Design the rear half of the skirt that covers a guide robot from its base to its waist.

Origin at the robot's centre on the floor, y backward, z up.
- It meets the front half at y 8, where the body is widest: 468 mm outside at the hem and about 253 mm at z 688, to which that half's upper edge dips beside the seam. The two must stay flush. On each side, five fins of the front half reach 8 mm past the seam under this half's wall, at z 296, 390, 450, 550 and 625.
- The base ring below ends at z 279, and its back edge is at y 290.
- The torso goes down inside the skirt to z 678.
- Steel tabs with M3 threads stand inside at y 20: x ±214, z 322; x ±159, z 482; x ±125.5, z 660. They lean 20, 15 and 8 degrees.
- A computer with a fan sits behind the wall at z 555 and needs an air outlet.
- Trolleys knock it with 100 N.
- 2,000 sets a year.

At this size and volume I mould it in PC-ABS with a 3 mm wall and paint it. The seam lies on the body's widest line, so the half draws straight backward.

The hem is at z 281, 2 mm above the ring. The top is at z 716 and laps 38 mm over the torso, which hides that edge. Beside the seam it dips to z 688, like the front half, and still laps 10 mm.

Inside each screw point is a flat, 0.8 mm thicker than the wall and tilted to match its tab. The six countersinks face sideways, across the mould's opening. Drilling them afterwards saves slides.

Five fins on each side reach 8 mm past the seam, under the front half's wall. They start 0.15 mm below it and taper to 0.8 mm, so they find their way in. Each sits 8 mm above one of the front half's own fins, and together the two sets keep the halves flush.

Six upright ribs, 8 mm high, stiffen the broad lower wall against knocks. Fourteen slots of 36 x 3 mm let the computer's air out.

The part in build123d (millimetres):

```python
"""Skirt back."""

import math
from functools import cache
from build123d import *

UP = (0, 0, 1)
DOWN = (0, 0, -1)
FRONT = (0, -1, 0)
BACK = (0, 1, 0)
RIGHT = (1, 0, 0)
SIDES = (-1, 1)
FAR = (-400, 400)  # right through the robot
WALL = 3
SEAM = 0.6  # between neighbouring shells
DRAFT = 0.7
FIN_GAP, FIN_LEAD = 0.15, 0.8  # under the wall of the other half, at a fin's root and at its tip
CLEAR = {2.2: 2.5, 2.9: 3.2, 3: 3.4, 3.5: 3.9, 4: 4.5, 5: 5.5, 6: 6.6}
PILOT = {2.2: 1.75, 2.9: 2.3, 3.5: 2.8}  # for thread-forming screws
SKIRT_SEAM_Y = 8
BODY = [(z, half, front, back, SKIRT_SEAM_Y, *full) for z, half, front, back, *full in (
    (262, 239, -242, 298, 0.17, 0.17), (282, 230, -230, 284, 0.17, 0.17), (315, 217, -212, 261, 0.16, 0.15), (345, 206, -196, 239, 0.15, 0.13),
    (380, 193, -181, 215, 0.15, 0.11), (420, 179, -168, 192, 0.15, 0.1), (460, 166, -158, 173, 0.16, 0.1), (540, 146, -144, 142, 0.18, 0.11),
    (620, 132, -135, 119, 0.21, 0.12), (700, 122, -131, 105, 0.24, 0.13), (760, 120, -130, 101, 0.23, 0.14), (840, 126, -133, 102, 0.19, 0.13),
    (920, 141, -140, 107, 0.11, 0.09), (1000, 163, -150, 116, 0.02, 0.03), (1060, 177, -156, 122, -0.05, -0.04), (1095, 179, -157, 124, -0.08, -0.08),
    (1130, 166, -154, 124, -0.08, -0.08), (1172, 140, -146, 123, -0.08, -0.08))]
HEM = 281
SKIRT_OUT, SKIRT_IN = -3.5, -0.5  # the skirt laps over apron and torso
APRON_OPENING = [(93, 381, 52), (104, 690), (104, 740)]
APRON_BEVEL, APRON_LAND = [(480, 11), (690, 3)], 1.2  # the skirt's bevel round the apron: its width at two heights, and the edge that is left
SKIRT_NOSE, SKIRT_NOSE_RISE = (68, 52, 355), 3  # the prow at the hem: half its foot and half its flat, and the height at which it has faded out
SKIRT_TOP = [(-300, 716), (-52, 716, 4), (-41, 688, 8), (25, 688, 8), (36, 716, 4), (340, 716)]
SKIRT_SCREW_Y, SKIRT_SCREW_Z = 20, (322, 482, 660)
SKIRT_FINS, SHELL_FIN = {"front": (296, 390, 450, 550, 625), "back": (304, 398, 458, 558, 633)}, (1.8, 4, 8)  # heights; thickness, depth and reach past the seam
SKIRT_RIBS, SHELL_RIB = {"front": [(30, 374), (85, 374), (150, 440)], "back": [(45, 510), (100, 510), (150, 440)]}, (1.8, 8)  # x and top; root and height
LOWER_FRAME_Y, WAIST_Y = -140, -88
SKIRT_BOSSES = {LOWER_FRAME_Y: (122, 368), WAIST_Y: (114, 535)}  # x, z
COMPUTER_Z = 555


def facing(y):
    """Sketch plane at y, with x across and z up; its normal points to the front."""
    return Plane(origin=(0, y, 0), x_dir=RIGHT, z_dir=FRONT)


def flank(x):
    """Sketch plane at x, with y across and z up; its normal points to the right."""
    return Plane(origin=(x, 0, 0), x_dir=BACK, z_dir=RIGHT)


def seat(point, out):
    """A screw's place: z points out of the hole, toward the driver."""
    out = Vector(out)
    return Plane(origin=point, x_dir=out.cross(Vector(UP)).cross(out) if abs(out.Z) < 0.9 else Vector(RIGHT), z_dir=out).location


def both(half):
    """A whole outline from its right half."""
    return [*half, *((-c[0], *c[1:]) for c in reversed(half) if c[0])]


def oblong(width, height, radius, at=(0, 0)):
    return [(at[0] + x * width / 2, at[1] + y * height / 2, radius) for x, y in ((-1, -1), (1, -1), (1, 1), (-1, 1))]


def polar(radius, degrees):
    return radius * math.cos(math.radians(degrees)), radius * math.sin(math.radians(degrees))


def outline(corners, grow=0):
    """A face through corners (u, v, radius), grown all round."""
    points = [Vector(*c[:2]) for c in corners]
    hand = math.copysign(1, sum(a.cross(b).Z for a, b in zip(points, points[1:] + points[:1])))
    runs = []
    for k, corner in enumerate(corners):
        into, onward = (points[k] - points[k - 1]).normalized(), (points[(k + 1) % len(points)] - points[k]).normalized()
        point = points[k] + (into + onward).cross(Vector(0, 0, hand)) * (grow / (1 + into.dot(onward)))
        if len(corner) < 3 or not corner[2]:
            runs.append([point])
            continue
        radius = max(corner[2] + grow * math.copysign(1, into.cross(onward).Z * hand), 0.4)
        half = math.acos(into.dot(onward)) / 2
        cut = radius * math.tan(half)
        runs.append([point - into * cut, point + (onward - into).normalized() * (radius / math.cos(half) - radius), point + onward * cut])
    edges = []
    for run, following in zip(runs, runs[1:] + runs[:1]):
        edges += [Edge.make_three_point_arc(*run)] if len(run) == 3 else []
        edges += [Edge.make_line(run[-1], following[0])] if (run[-1] - following[0]).length > 1e-6 else []
    face = Face(Wire(edges))
    return face if face.normal_at().Z > 0 else -face


def prism(plane, face, depth):
    return Solid.extrude(plane * face, plane.z_dir * depth)


def pan(plane, corners, steps):
    """A drafted body: the outline, grown by so much at each height above the plane."""
    return Solid.make_loft([plane.offset(height) * outline(corners, grow).outer_wire() for height, grow in steps], ruled=True)


def row_at(rows, z):
    """The row at height z, on curves that never overshoot the given rows."""
    steps = [b[0] - a[0] for a, b in zip(rows, rows[1:])]
    rates = [[(v - u) / h for u, v in zip(a, b)] for a, b, h in zip(rows, rows[1:], steps)]
    slopes = [rates[0], *([2 * p * q / (p + q) if p * q > 0 else 0 for p, q in zip(a, b)] for a, b in zip(rates, rates[1:])), rates[-1]]
    k = max(0, min(sum(r[0] <= z for r in rows) - 1, len(steps) - 1))
    h, t = steps[k], (z - rows[k][0]) / steps[k]
    return [(1 + 2 * t) * (1 - t) ** 2 * a + t * (1 - t) ** 2 * h * p + t * t * (3 - 2 * t) * b + t * t * (t - 1) * h * q
            for a, b, p, q in zip(rows[k], rows[k + 1], slopes[k], slopes[k + 1])]


def on_row(row, turn):
    z, half, front, back, widest, full_front, full_back, *middle = row
    c, s = polar(1, turn)
    full = (full_front + full_back) / 2 + (full_back - full_front) / 2 * s
    v = s * (1 + full * c * c)
    return Vector(sum(middle) + half * c * (1 + full * s * s), widest + (back - front) / 2 * v + ((back + front) / 2 - widest) * v * v, z)


def normal(rows, z, turn):
    row = row_at(rows, z)
    return (on_row(row, turn + 0.1) - on_row(row, turn - 0.1)).cross(on_row(row_at(rows, z + 2), turn) - on_row(row_at(rows, z - 2), turn)).normalized()


def spot(rows, z, turn, inset=0):
    """The point at height z that lies so far under the skin; turn is 0 on the right and -90 in front."""
    out = normal(rows, z, turn)
    flat = Vector(out.X, out.Y)
    return on_row(row_at(rows, z), turn) - flat * (inset / flat.length ** 2)


def skin_y(rows, x, z, inset, end):
    """The y at which the skin passes x and z, in front (-1) or behind (1)."""
    low, high = 0, 180
    for _ in range(24):
        turn = (low + high) / 2
        point = spot(rows, z, end * turn, inset)
        low, high = (turn, high) if point.X > x else (low, turn)
    return point.Y


def closed(points):
    return Wire([Edge.make_spline(points, periodic=True, parameters=list(range(len(points) + 1)))])


def hoop(rows, z, inset=0, start=90):
    return closed([spot(rows, z, start + 15 * k, inset) for k in range(24)])


def heights(rows, count):
    return [rows[0][0] + (rows[-1][0] - rows[0][0]) * k / (count - 1) for k in range(count)]


@cache
def body(inset=0):
    return Solid.make_loft([hoop(BODY, z, inset) for z in heights(BODY, 25)])


def turned(*profile):
    """A solid of revolution about z, from (radius, z) corners."""
    return Solid.revolve(Face(Wire.make_polygon([(r, 0, z) for r, z in profile])), 360, Axis.Z)


def cone(at, diameter, start, end):
    """A drafted round that has its diameter at start, and widens toward end."""
    plane = Plane(origin=(0, 0, start), z_dir=UP if end > start else DOWN)
    return at * Solid.make_cone(diameter / 2, diameter / 2 + abs(end - start) * math.tan(math.radians(DRAFT)), abs(end - start), plane)


def core_pin(at, diameter, length):
    """A drafted blind hole that has its diameter at the seat."""
    slope = math.tan(math.radians(DRAFT))
    return at * turned((0, 1), (diameter / 2 + slope, 1), (diameter / 2 - length * slope, -length), (0, -length))


def boss(at, screw=3.5, length=50):
    """A cored boss for a thread-forming screw, from its end face back to the wall."""
    return cone(at, 2 * screw, 0, -length) - core_pin(at, PILOT[screw], length + 1)


def countersink(at):
    """For an M3 countersunk screw whose head lies flush at the seat."""
    return at * Rot(0, 0, 45) * turned((0, -8), (CLEAR[3] / 2, -8), (CLEAR[3] / 2, -1.66), (4.36, 1), (0, 1))


def seam_fin(rows, z, turn, inset, toward, size, skin):
    """A fin inside a shell that reaches past the seam, under the wall of the other half; it runs out in the skin behind it."""
    (thickness, depth, reach), slope, toward = size, math.tan(math.radians(DRAFT)), Vector(toward)
    out = normal(rows, z, turn)
    plane = Plane(origin=spot(rows, z, turn, inset), x_dir=out - toward * out.dot(toward), z_dir=toward)
    blade = pan(plane, oblong(depth + 8, thickness, 0, (4 - depth / 2, 0)), [(-22 * depth, 22 * depth * slope), (reach, -reach * slope)])
    tongue = plane * prism(facing(5), outline([(-9, -2), (-FIN_GAP, -2), (-FIN_GAP, 0), (-FIN_LEAD, reach), (-9, reach)]), 10)
    return (blade & (plane * box(FAR, FAR, (-400, -SEAM / 2))) & skin) + (blade & tongue)


def shell_rib(x, top, end):
    """An upright rib inside the skirt, which fades out at both ends."""
    (root, height), slope, sections = SHELL_RIB, math.tan(math.radians(DRAFT)), []
    for k in range(9):
        z = HEM + 6 + (top - HEM - 6) * k / 8
        wall, rise = skin_y(BODY, x, z, SKIRT_IN, end), height * (1 - (k / 4 - 1) ** 4) - 2 * (k % 8 == 0)
        sections.append(Wire.make_polygon([(x + way * (root / 2 - depth * slope), wall - end * depth, z) for way, depth in ((-1, -8), (1, -8), (1, rise), (-1, rise))]))
    return Solid.make_loft(sections)


def box(x, y, z):
    """A block between (low, high) on each axis."""
    return Solid.make_box(x[1] - x[0], y[1] - y[0], z[1] - z[0], Plane((x[0], y[0], z[0])))


def skirt_pads(side):
    """The flats inside the skirt's back that lie on the steel tabs."""
    pads = []
    for z in SKIRT_SCREW_Z:
        turn = min((k / 20 for k in range(200)), key=lambda t: abs(spot(BODY, z, t).Y - SKIRT_SCREW_Y))
        out, point = normal(BODY, z, turn), spot(BODY, z, turn, SKIRT_IN + 0.8)
        pads.append(seat((side * point.X, SKIRT_SCREW_Y, z), Vector(side * out.X, math.sin(math.radians(DRAFT)), out.Z).normalized()))
    return pads


def skirt_screws():
    return [at * Pos(0, 0, WALL + 0.8) for side in SIDES for at in skirt_pads(side)]


def frame_bosses(table):
    return [seat((side * x, y, z), BACK) for y, (x, z) in table.items() for side in SIDES]


def bevel(opening, widths, land, face):
    """Cuts a bevel round the foot and sides of an opening in the front: from its land, out through the face. Both lie so far under the body's skin."""
    (low, wide), (high, narrow) = widths
    side = Wire(outline(both(opening)).edges().sort_by(Axis.Y)[:-1])
    hand = math.copysign(1, (side @ 1).X)

    def rim(share, inset, y=None):
        points = []
        for k in range(61):
            at, out = side @ (k / 60), (side % (k / 60)).cross(Vector(0, 0, hand))
            width = wide + (narrow - wide) * min(max((at.Y - low) / (high - low), 0), 1)
            x, z, _ = at + out * (share * width - 0.5)
            points.append(Vector(x, skin_y(BODY, x, z, inset, -1) if y is None else y, z))
        return Wire([Edge.make_spline(points, parameters=list(range(61))), Edge.make_line(points[-1], points[0])])

    return Solid.make_loft([rim(-0.1, 0, -50), rim(-0.1, land + 0.25), rim(1.4, face - 0.7), rim(1.4, 0, -300)], ruled=True)


def skirt_nose(inset):
    """The prow on the skin at this inset; its edges run out under that skin."""
    (foot, flat, top), sections = SKIRT_NOSE, []
    for z in range(HEM - 8, top + 30, 16):
        rise = SKIRT_NOSE_RISE * (top - z) / (top - HEM)
        point = lambda x, proud: Vector(x, skin_y(BODY, x, z, inset - proud, -1), z)
        ridge, under = [point(flat * k / 2, rise) for k in range(-2, 3)], [point(side * (2 * foot - flat), -SKIRT_NOSE_RISE) for side in (1, -1)]
        corners = [ridge[-1], *under, ridge[0]]
        sections.append(Wire([Edge.make_spline(ridge), *(Edge.make_line(a, b) for a, b in zip(corners, corners[1:]))]))
    return Solid.make_loft(sections)


def make_skirt_half(half, drilled=True):
    front = half == "front"
    end = -1 if front else 1
    with BuildPart() as skirt:
        add(body(SKIRT_OUT) + skirt_nose(SKIRT_OUT) if front else body(SKIRT_OUT))
        with BuildSketch(flank(0)):
            add(outline([(SKIRT_TOP[0][0], HEM), *SKIRT_TOP, (SKIRT_TOP[-1][0], HEM)]))
            with Locations((SKIRT_SEAM_Y + (-SEAM if front else SEAM) / 2, 0)):
                Rectangle(400, 800, align=(Align.MIN if front else Align.MAX, Align.MIN), mode=Mode.SUBTRACT)
        extrude(amount=FAR[1], both=True, mode=Mode.INTERSECT)
        if front:
            with BuildSketch(facing(0)):
                add(outline(both(APRON_OPENING)))
            extrude(amount=300, mode=Mode.SUBTRACT)
            room, inside = body(SKIRT_IN) + skirt_nose(SKIRT_IN), [boss(at) for at in frame_bosses(SKIRT_BOSSES)]
        else:
            with BuildSketch(facing(60)):  # air outlet behind the computer
                with Locations((0, COMPUTER_Z)):
                    with GridLocations(44, 9, 2, 7):
                        SlotOverall(36, 3)
            extrude(amount=-200, mode=Mode.SUBTRACT)
            room, inside = body(SKIRT_IN), [at * box((-11, 11), (-40, 40), (0, 12)) for side in SIDES for at in skirt_pads(side)]
        add(room - (inside + [shell_rib(side * x, top, end) for side in SIDES for x, top in SKIRT_RIBS[half]]), mode=Mode.SUBTRACT)
        add([seam_fin(BODY, z, turn, SKIRT_IN, (0, -end, 0), SHELL_FIN, body(SKIRT_OUT + 1)) for z in SKIRT_FINS[half] for turn in (0, 180)])
        if front:
            add(bevel([*APRON_OPENING[:2], (APRON_OPENING[1][0], SKIRT_TOP[0][1] + 6)], APRON_BEVEL, SKIRT_IN - APRON_LAND, SKIRT_OUT), mode=Mode.SUBTRACT)
        if drilled and not front:
            patches = [at * box((-7, 7), (-7, 7), (-10, 10)) for at in skirt_screws()]
            countersunk = [(skirt.part & patch) - countersink(at) for patch, at in zip(patches, skirt_screws())]
            add(patches, mode=Mode.SUBTRACT)
            add(countersunk)
    return skirt.part


drilled = True

result = make_skirt_half("back", drilled)
```
